A sealed steel hull has a large opening on top, and this part runs along one long side of it, holding that edge straight and taking the lid's screws. It lies against the inside of a 2 mm steel wall, flush with its top, between nose and tail sheets whose inner faces are 1,168 mm apart; seven M5 screws lie on a line 10 mm in from the wall, the first 10 mm from the nose sheet and the rest at 191.3 mm pitch, and each reaches 6 mm below the wall's top edge. The walls' inner faces are 466 mm apart and at least 420 mm must stay open between the two sides, the screws come out at every service, and 120 are needed a year.

The part needs a straight edge, a seat for a gasket and threads that survive repeated use. The 2 mm wall offers none of these, so I use S235 flat bar, sawn to 1,168 mm and welded to the wall and the end sheets. Stock bar needs no cutting along its length.

The section is 20 x 5 mm. At 20 mm wide, the screw line 10 mm from the wall falls on the bar's middle and leaves 7.5 mm of steel on each side of the thread. Two such bars leave 426 mm open. At 5 mm thick, an M5 thread gets its full diameter of engagement, about six turns, and the screw's 6 mm reach uses all of it. The seven holes are tapped right through, so a screw can't bottom before it clamps the lid.

CAD program (FreeCAD, mm):

```python
"""Side rim."""

import FreeCAD as App
import Part
from FreeCAD import Vector

WALL = 2
NOSE_Y = -570
TAIL_Y = 602
RIM_W, RIM_T = 20, 5  # flat bar round the opening
LID_Y = (NOSE_Y + WALL + RIM_W / 2, TAIL_Y - WALL - RIM_W / 2)
LID_ROWS = [LID_Y[0] + (LID_Y[1] - LID_Y[0]) * k / 6 for k in range(7)]
SIDE_RIM_L = TAIL_Y - NOSE_Y - 2 * WALL
length = SIDE_RIM_L
screws = [y - sum(LID_Y) / 2 for y in LID_ROWS]

bar = Part.makeBox(RIM_W, length, RIM_T, Vector(-RIM_W / 2, -length / 2, 0))
holes = [Part.makeCylinder(5 / 2, RIM_T + 2, Vector(0, y, -1)) for y in screws]  # M5

result = bar.cut(holes)
Part.show(result)
```
